Oil leaves a transformer tank near its floor, through a bought DN50 valve outside the end wall. This part leads the oil from the wall to the valve's counterflange and carries the valve.

- Tank end: a 60.7 mm hole in an 8 mm steel wall, its centre 53 mm above the floor.
- Valve end: a steel flange 115 mm square and 15 mm thick, bored 60.7 mm. Its outer face takes a flat gasket with a 54 mm hole, so nothing may stand proud of that face.
- Four M12 x 35 bolts with heads 7.5 mm high are put in from the tank's side of the flange. Leave room for them and for a spanner.
- The valve and the closure on its outlet weigh 6 kg, and their common centre is 77 mm beyond the flange's face.
- Oil at up to 94 °C and about 0.66 bar inside; weather outside.
- It must never leak: the tank holds 1500 litres.
- 200 a year.

This is a short pipe that must be tight at both ends and leave room behind a flange. Standard 60.3 x 3.6 mm pipe of nominal size fits the two bores with 0.4 mm to spare. But pipe may come 1% over size, and at 60.9 mm it doesn't enter them. The ends of such a pipe are ground to 60.5 mm, over the 8 mm that lie in the wall and the 15 mm in the flange. Its 53.1 mm bore nearly matches the gasket's hole.

The length is 104 mm. One end is flush with the wall's inner face and the other with the flange's outer face, so the gasket has a flat seat. Between wall and flange 81 mm remain free. A bolt needs 43 mm to go in, and the rest is for the spanner.

Strength doesn't set the wall. The 59 N of valve and closure act 173 mm from the tank, and 10 N m on a section modulus of 8.6 cm³ is 1.2 MPa. The oil adds 0.066 x 60.3 / 7.2 = 0.6 MPa. The 3.6 mm are there for sound fillet welds to much thicker plates.

S235 pipe welds to both neighbours and only has to be sawn square, and ground at the ends if it is over size. The outside is painted with the tank.

CAD program (build123d, mm):

```python
"""Drain stub."""

from build123d import *

GASKET_GAP = 4
DN50 = (60.3, 3.6)
TANK_L, WALL = 1800, 8
DRAIN_X = 1060
DRAIN_L = 120
CUT = Mode.SUBTRACT


def holes(d, points):
    """Round holes in the open sketch."""
    with Locations(*points):
        Circle(d / 2, mode=CUT)


def bore_of(size):
    return size[0] - 2 * size[1]


outside = DN50[0]
bore = bore_of(DN50)
height = DRAIN_X - DRAIN_L / 2 - GASKET_GAP - TANK_L / 2 + WALL
hole = 0
points = ()

with BuildPart() as part:
    with BuildSketch():
        Circle(outside / 2)
        if bore:
            Circle(bore / 2, mode=CUT)
        if hole:
            holes(hole, points)
    extrude(amount=height)

result = part.part
```
